The packing round a valve stem is kept tight by disc springs, and this part holds those springs down. Heights are in mm from the mouth of the stuffing box.

The box is Ø32 and the stem Ø22. The springs lie inside the box; their top edge, Ø31.5, stands at −4 and pushes up with 2,600 N. Two M8 threads in the bonnet, 30 to either side of the stem, open at height 0. There is a Ø38 pocket round the stem, crossed by an open trough 27 wide that runs along the line of the screws. The actuator's underside closes it off at 25.

If the stem weeps, a fitter must be able to tighten the screws with a ring spanner while the actuator is in place. The part must not rub on the turning stem. It may get wet with water or mild chemicals and reach 130 °C. Quantity: 500 a year.

The part needs a round nose to enter the box and two ears to reach the screws. Investment casting in 304 gives that shape with little left to machine, and it doesn't rust if the packing weeps.

The nose is Ø31.8 and 7.5 long. It goes 4 into the box and leaves 3.5 under the plate for tightening. It has 0.1 of play on each side in the box, while the Ø22.5 bore has 0.25 round the stem. The box therefore guides it, and the stem runs free.

The plate is 7 thick, with a Ø36 hub that fits the pocket and ears 15 wide. Each screw pulls 1,300 N. Where the ear joins the hub, about 13 from the screw and 16 wide, bending gives 1,300 × 13 / (16 × 7² / 6) = 129 MPa, against a yield of about 160 for 304 at 130 °C (205 when cold). It holds, with about a fifth in hand. The top lies at 10.5. Above the 5.3 high screw heads, 9 remain for the spanner.

The part in build123d (millimetres):

```python
"""Gland. Its nose ends on z = 0, which lies 4 below the mouth of the stuffing box; +z is up."""

import math
from build123d import *

STEM_D = 22
PACKING_D = 32
GLAND_BORE = STEM_D + 0.5
GLAND_D = PACKING_D - 0.2
GLAND_NOSE, GLAND_T, GLAND_HUB, GLAND_EAR, GLAND_SPAN, GLAND_M = 7.5, 7, 36, 15, 60, 8  # a ring spanner passes between the screws and the actuator
CLEARANCE = {3: 3.4, 4: 4.5, 5: 5.5, 6: 6.6, 8: 9, 10: 11, 16: 17.5}
UP = (Align.CENTER, Align.CENTER, Align.MIN)
CUT = Mode.SUBTRACT


def disc(d, z0, z1, mode=Mode.ADD):
    """A round boss, or with CUT a hole, between two heights."""
    with Locations((0, 0, min(z0, z1))):
        Cylinder(d / 2, abs(z1 - z0), align=UP, mode=mode)


def polar(r, angle):
    return r * math.cos(math.radians(angle)), r * math.sin(math.radians(angle))


def on_circle(pcd, count, start):
    return [Pos(*polar(pcd / 2, start + k * 360 / count)) for k in range(count)]


GLAND_SCREWS = on_circle(GLAND_SPAN, 2, 90)

with BuildPart() as gland:
    disc(GLAND_D, 0, GLAND_NOSE)
    with BuildSketch(Plane.XY.offset(GLAND_NOSE)) as plate:
        Circle(GLAND_HUB / 2)
        SlotCenterToCenter(GLAND_SPAN, GLAND_EAR, rotation=90)
        fillet(plate.vertices().filter_by(lambda v: 1 < abs(v.Y) < GLAND_HUB / 2), 5)
    extrude(amount=GLAND_T)
    disc(GLAND_BORE, 0, GLAND_NOSE + GLAND_T, CUT)
    with Locations(*GLAND_SCREWS):
        disc(CLEARANCE[GLAND_M], GLAND_NOSE, GLAND_NOSE + GLAND_T, CUT)

result = gland.part
```
